Design the connection through which a vacuum oven's chamber is pumped out. It joins the chamber's flat back to a copper pipe.

- Back plate: 304 stainless, 2.5 mm thick, with a 12 mm hole.
- Pipe: 10 x 1 copper with olive and nut to ISO 8434-1, size 10L: M16 x 1.5, 24 degree cone, tube 7 mm deep in its seat.
- The pipe's straight end stops 27.5 mm from the plate's outer face, where its bend starts. The tightened nut stands 6.5 mm past the seat's mouth.
- The pump gives about 2 litres a second and must bring 25 litres below 2 mbar within ten minutes, so the pipe's bore must not be throttled.
- It must be vacuum-tight and leave no pocket inside the chamber, which is wiped clean.
- It meets water vapour, and up to 180 °C if the heating control fails.
- Yearly need: 2,000.

Turned from 304 bar, the stub can be TIG welded to a plate of the same steel, and vapour does not rust it.

An 11.8 mm spigot enters the 12 mm hole and is 2.5 long, so it ends flush inside. The tight weld goes there, where it closes the gap and can be wiped. An 18 mm collar, 5 high, rests on the outer face and sets the depth.

The bore is 8 mm, the same as the pipe's. Conductance goes with the fourth power of the bore, so 4 mm would pass only a sixteenth.

The mouth stands 18 mm from the plate. The nut then ends at 24.5, 3 mm before the pipe's bend. Cone, tube stop and M16 x 1.5 thread follow the standard. A 3 mm relief behind the thread lets the threading tool run out, and still leaves (13.9 - 8) / 2 = 2.95 mm of wall.

The model, in CadQuery:

```python
"""Suction stub."""

import cadquery as cq

WALL = 2.5
WELD_GAP = 0.1
STUB_HOLE = 12
STUB_H = 18
STUB_COLLAR = 5
BIG = (10, 16)
PIPE_PITCH = 1.5
SOCKET_DEPTH = 7
PIPE_WALL = 1


def half_section(*points):
    """(radius, z) round one side of a turned piece."""
    return cq.Workplane("XZ").polyline(points).close()


def relief(d, pitch, shoulder, way, wide=2):
    """Section of the groove in which a thread ends; the thread lies toward way from z = shoulder."""
    r, deep = d / 2, 0.7 * pitch
    return half_section(
        (r, shoulder),
        (r - deep, shoulder),
        (r - deep, shoulder + way * wide),
        (r, shoulder + way * (wide + deep)),
    )


def cone_seat(size, mouth, way):
    """ISO 8434-1 24 degree seat and tube stop, open at z = mouth toward way."""
    r = size[0] / 2
    return half_section(
        (0, mouth),
        (r + 1.15, mouth),
        (r + 0.05, mouth - way * 5.2),
        (r + 0.05, mouth - way * SOCKET_DEPTH),
        (0, mouth - way * SOCKET_DEPTH),
    )


size = BIG

result = (
    cq.Workplane("XY")
    .circle(size[1] / 2 + 1)
    .extrude(STUB_COLLAR)
    .union(cq.Workplane("XY").circle(STUB_HOLE / 2 - WELD_GAP).extrude(-WALL))
    .union(cq.Workplane("XY").circle(size[1] / 2).extrude(STUB_H))
    .faces(">Z")
    .edges()
    .chamfer(1)
    .cut(relief(size[1], PIPE_PITCH, STUB_COLLAR, 1, 3).revolve(360, (0, 0, 0), (0, 1, 0)))
    .faces(">Z")
    .workplane(origin=(0, 0, 0))
    .hole(size[0] - 2 * PIPE_WALL)
    .cut(cone_seat(size, STUB_H, 1).revolve(360, (0, 0, 0), (0, 1, 0)))
)
```
